A vertical shaft drives a horizontal wheel axle at the same speed, 125 rpm, inside the swivelling wheel unit of a small cleaning robot. Design the gear that is used on both. All distances are from the point where the two axes cross.

Both shafts are 2 mm knurled steel. The axle runs straight through the crossing; the vertical shaft ends 2.6 mm above it and has a shoulder at 8.3 mm for the gear to seat on. The wheel unit's own sleeve, with a 6.6 mm bore, surrounds the vertical shaft from 7.1 mm upward, and the housing round the axle has a 7.2 mm inside radius and side walls 8.4 mm from the crossing. The axle has no shoulder. When the robot is lifted, the wheel unit drops until its sleeve rests on the vertical shaft's gear, which alone keeps it from falling out. Normal torque is 20 mN m, and up to 85 mN m when the motor stalls. Grease is allowed; dust and hair are about. Yearly need: 400,000, two per robot.

Equal speed at a right angle calls for a pair of equal bevel gears. The 7.2 mm housing limits the size: 18 teeth of module 0.7 give a 6.3 mm pitch radius, and I trim the tips to 6.7 mm.

The teeth run from 4.2 to 6.5 mm from the crossing, a 3.25 mm face along the cone. At stall the force is 85 / 5.35 = 16 N at mid-face, about 25 MPa in bending, so acetal holds.

Behind the teeth a 5 mm hub enters the sleeve's bore and seats on the shoulder at 8.3 mm. The heel of the teeth, 0.6 mm below the sleeve and wider than its bore, catches the wheel unit when the robot is lifted. On the axle the same hub ends 0.1 mm short of the side wall, which takes the gear's thrust. In front a short nose ends at 2.6 mm, 1.6 mm clear of the axle's surface. Together they give a 5.7 mm long bore. It is 1.97 mm wide, so the hub is hardly strained and the knurls carry the torque.

The gear is injection moulded, parted at the heel of the teeth and fed all round the bore so that it runs true.

CAD program (CadQuery, mm):

```python
"""Mitre gear. Straight bevel teeth whose cones meet at the origin."""

from math import acos, atan, cos, degrees, pi, radians, sin, sqrt, tan
import cadquery as cq

FINE_DRAFT = 0.6
LEAD_IN = 0.3
SHAFT_PRESS = 1.97
MODULE = 0.5
PRESSURE_ANGLE = 20
BACKLASH = 0.08
COARSE_MODULE = 0.7
MITRE_TEETH = 18
MITRE_NOSE, MITRE_TOE, MITRE_HEEL, MITRE_BACK = 2.6, 4.2, 6.5, 8.3
GEAR_HUB = 5


def lean(height, angle=FINE_DRAFT):
    return height * tan(radians(angle))


def polar(r, angle):
    return r * cos(radians(angle)), r * sin(radians(angle))


def turned(*corners):
    """Revolves the (r, z) corners about z."""
    return cq.Workplane("XZ").polyline(corners).close().revolve(360, (0, 0, 0), (0, 1, 0))


def peg(d, root, tip):
    """A drafted round boss or core that is d across at its tip."""
    return turned((0, root), (d / 2 + lean(abs(tip - root)), root), (d / 2, tip), (0, tip))


def bore(d, mouth, end):
    """A straight hole with a lead-in at its mouth."""
    way = 1 if end > mouth else -1
    r = d / 2
    return turned((0, mouth), (r + LEAD_IN, mouth), (r, mouth + way * LEAD_IN), (r, end), (0, end))


def involute(angle):
    return tan(angle) - angle


def half_tooth(r, teeth, module):
    """Half the angle, in degrees, that a tooth takes at radius r."""
    pitch_r = module * teeth / 2
    base_r = pitch_r * cos(radians(PRESSURE_ANGLE))
    at_pitch = (pi - BACKLASH / MODULE) * module / (4 * pitch_r)
    return degrees(at_pitch + involute(radians(PRESSURE_ANGLE)) - involute(acos(min(base_r / r, 1))))


def toothed_outline(z, teeth, flank):
    """Teeth from three (r, half angle) points of a flank; the first tooth lies on +x."""
    outline = cq.Workplane("XY", origin=(0, 0, z))
    for k in range(teeth):
        at = k * 360 / teeth
        root, middle, tip = [polar(r, at - half) for r, half in flank]
        far_root, far_middle, far_tip = [polar(r, at + half) for r, half in flank]
        outline = outline.lineTo(*root) if k else outline.moveTo(*root)
        outline = (
            outline.threePointArc(middle, tip)
            .lineTo(*far_tip)
            .threePointArc(far_middle, far_root)
        )
    return outline.close().val()


pitch_r = COARSE_MODULE * MITRE_TEETH / 2
cone, virtual_teeth = pitch_r * sqrt(2), MITRE_TEETH * sqrt(2)
heights = [COARSE_MODULE * k for k in (-1.25, 0, 1)]
outlines = [
    toothed_outline(
        z,
        MITRE_TEETH,
        [
            (z * tan(pi / 4 + atan(h / cone)), half_tooth(cone + h, virtual_teeth, COARSE_MODULE) * sqrt(2))
            for h in heights
        ],
    )
    for z in (MITRE_TOE, MITRE_HEEL)
]
gear = (
    cq.Workplane(obj=cq.Solid.makeLoft(outlines, True))
    .intersect(cq.Workplane("XY").circle(pitch_r + 0.4).extrude(2 * MITRE_BACK))
    .union(peg(GEAR_HUB, MITRE_HEEL, MITRE_BACK))
    .union(peg(GEAR_HUB - 0.6, MITRE_TOE, MITRE_NOSE))
    .cut(bore(SHAFT_PRESS, MITRE_BACK, MITRE_NOSE))
)

result = gear
```
